- Job: closes and rounds the right wing tip of a hand-thrown camera drone.
- Wing end: a flat face 780 mm from the centre line; chord 290 mm, flat underside, 36 mm thick at its thickest, 3.5 mm at the trailing edge. The cap is glued to this face and must continue the wing's surface. The face itself ends 223 mm behind the leading edge, where the cut-out for the aileron begins.
- Aileron: takes up the rear 65 mm of the chord. It ends 1.5 mm short of the cap and swings 20° each way, so the cap must not reach inboard of the face.
- Room outboard: 120 mm, from the 1.8 m limit on span.
- Knocks: the tip may touch grass in a landing and gets bumped in a car.
- Weight here is far from the centre and slows the roll.
- Needed: 2,000 a year.

A tip that meets grass should give and spring back, so I mould it in bead foam like the wing.

It reaches only 20 mm outboard. Four sections shape it: the full wing section at the joint, then 98, 95 and 88% of the chord with 90, 66 and 30% of the thickness. The surface starts in line with the wing and rounds over late, which keeps nearly the full chord lifting. The sections shrink towards a point low and well aft, so most of the curve is on top and at the nose. The trailing edge alone does not shrink in thickness: it would go from 3.5 mm at the joint to 1 mm at the outer end, which beads will not fill. The upper side is raised there, so the foam is 3.5 mm thick all the way out. With the point only 1 mm above the wing's underside, this edge rises just 0.7 mm on its way out and does not catch in the mould.

A hollow 12 mm deep takes out weight. It leaves over 4 mm of wall above and below at the joint, 8 mm at the outer end, and solid foam along the thin rear, where beads would not fill two separate walls. It ends 213 mm behind the leading edge, because the wing's end face stops at 223 mm: a hollow out to 244 mm would lie open beside the aileron for 21 mm and let in water and dirt. Nearly 10 mm is left to glue behind it. The hollow narrows inward, so the mould can part at the flat face. That face is also the glue joint, and nothing stands proud of it towards the aileron.

The model, in build123d:

```python
"""Right tip cap."""

import functools
from build123d import *

BOOM_SEAM = 64
WING_TIP = 780
CAP_WIDTH = 20
CHORD, WING_BASE = 290, BOOM_SEAM
EDGE = 3.5  # trailing edges are as thin as beads will fill
WING_TOP = ((0, 73), (-2, 79), (-10, 86), (-25, 92), (-55, 98), (-90, 100), (-150, 95), (-223, 83))
WING_CHIN = ((0, 73), (-3.5, 67), (-12, WING_BASE))
CAP_SECTIONS, CAP_ROOM = ((0, 1, 1), (9, 0.98, 0.9), (16, 0.95, 0.66), (CAP_WIDTH, 0.88, 0.3)), ((0, 0.67, 0.74, 82), (12, 0.62, 0.46, 75))  # distance from the tip, share of chord and thickness, and z of the hollow, which ends ahead of the aileron's cut-out


def aerofoil(top, chin, *rear):
    """A flat-bottomed section: the nose and the upper curve, the curve under the nose, and the corners behind them."""
    with BuildSketch() as sketch:
        with BuildLine():
            nose = TangentArc(*top[:2], tangent=(0, 1))
            Spline(*top[1:], tangents=(nose % 1, (Vector(top[-1]) - Vector(top[-2]) + Vector(0, -2)).normalized()), tangent_scalars=(1, 1))
            Spline(*chin, tangents=((0, -1), (-1, 0)), tangent_scalars=(1, 1))
            Polyline(top[-1], *rear, chin[-1])
        make_face()
    return sketch.sketch


@functools.cache
def wing_section(edge=EDGE):
    return aerofoil(WING_TOP, WING_CHIN, (-CHORD, WING_BASE + edge), (-CHORD, WING_BASE))


def tip_section(out, long, thick, x, z):
    """The wing's section, drawn in toward x and z, at that distance from the right tip; its trailing edge stays as thick as the wing's."""
    squeeze = Matrix([[long, 0, 0, x * (1 - long)], [0, thick, 0, z * (1 - thick)], [0, 0, 1, 0], [0, 0, 0, 1]])
    return Plane.XZ.offset(WING_TIP + out) * wing_section(EDGE / thick).face().outer_wire().transform_geometry(squeeze)


def tip_cap_room():
    return Solid.make_loft([tip_section(out, long, thick, -CHORD * 0.2, z) for out, long, thick, z in CAP_ROOM])


with BuildPart() as cap:
    add(Solid.make_loft([tip_section(*cut, -CHORD * 0.7, WING_BASE + 1) for cut in CAP_SECTIONS]))  # so low that the trailing edge does not catch in the mould
    add(tip_cap_room(), mode=Mode.SUBTRACT)

result = cap.part
```
